- Backbone of one sliding jaw in a robot's layer gripper. Datum: middle of its top face, x outward from the layer, y along the jaw.
- Hangs from two rail carriages at y ±370, each with four M8 threads at 60 × 40 mm (x, y). Their faces must be level with each other.
- A lug on top, centred at x −6.8, y 0, takes the cylinder's pull of 2,720 N. It has four M10 threads at 30 × 50 mm.
- A link pivots on an M12 shoulder screw at x 0, y 120.
- Six upright ribs are welded below, out to y ±450, and carry the clamping plates over about 1,025 mm.
- The pull acts 245 mm above the plates' middle, so each carriage also takes 330 N m of tilt.
- Needed: 2,000 a year.

Welding six ribs to one side bends a bar, and the carriages need level seats. So the bar starts as 80 × 25 mm aluminium flat, 1,030 mm long, and loses 3 mm from its top once the jaw is welded. Carriage and lug seats are milled and drilled in that one clamping.

Pull in the middle against an even push along the length bends it sideways with 2,720 N × 1.03 m / 8 = 350 N m. Lying flat, with 80 mm of depth that way, it sees about 17 MPa even through the lug's holes. Twist is the harder load: at most 330 N m beside a carriage gives up to 31 MPa of shear in the 22 mm thickness. The middle may turn by up to a degree, which is to be tested on a real layer.

Carriage and lug screws pass through 9 and 11 mm holes from below, where a key reaches them between the ribs. The M12 thread for the link goes right through.

The part in CadQuery (millimetres):

```python
"""Jaw bar."""

import math
import cadquery as cq

CLEAR = {3: 3.4, 4: 4.5, 5: 5.5, 6: 6.6, 8: 9, 10: 11, 12: 13.5, 16: 17.5, 20: 22, 24: 26}
EDGE_BREAK = 0.3
BEAM_Y = 370
BRACKET = (500, 20, 110)
CARRIAGE_PITCH = (60, 40)
RAM_STROKE = 100
RAM_OUT = 46
JAW_X = 681
JAW_BAR = (80, 1030, 22)
JAW_LUG = (50, 80, 140)
LUG_PITCH = (30, 50)
LUG_WEB = 12.6
ROD_WASHER, ROD_SLEEVE = (21, 37, 3), (20.2, 25, 13)  # the nut draws two washers against a sleeve, and the lug's web floats between them
ROCKER_R = 130


def polar(r, angle, about=(0, 0)):
    return about[0] + r * math.cos(math.radians(angle)), about[1] + r * math.sin(math.radians(angle))


def grid(w, h):
    return [(-w / 2, -h / 2), (w / 2, -h / 2), (w / 2, h / 2), (-w / 2, h / 2)]


ROD_END_X = BRACKET[0] + RAM_OUT + RAM_STROKE
LUG_X = ROD_END_X + ROD_WASHER[2] + (ROD_SLEEVE[2] - LUG_WEB + JAW_LUG[0]) / 2
ROCKER_SWING = math.degrees(math.asin(RAM_STROKE / 2 / ROCKER_R))
ROCKER_PIN = polar(ROCKER_R, 90 - ROCKER_SWING)  # with the jaws open
JAW_SCREWS = [(u, side * BEAM_Y + v) for side in (-1, 1) for u, v in grid(*CARRIAGE_PITCH)]
LUG_SCREWS = [(LUG_X - JAW_X + u, v) for u, v in grid(*LUG_PITCH)]


def make_jaw_bar():
    return (
        cq.Workplane("XY", origin=(0, 0, -JAW_BAR[2]))
        .box(*JAW_BAR, centered=(True, True, False))
        .edges()
        .chamfer(EDGE_BREAK)
        .faces(">Z")
        .workplane(origin=(0, 0, 0))
        # carriage screws
        .pushPoints(JAW_SCREWS)
        .hole(CLEAR[8])
        # lug screws
        .pushPoints(LUG_SCREWS)
        .hole(CLEAR[10])
        # link pivot, M12
        .pushPoints([(0, ROCKER_PIN[1])])
        .hole(12)
    )


result = make_jaw_bar()
```
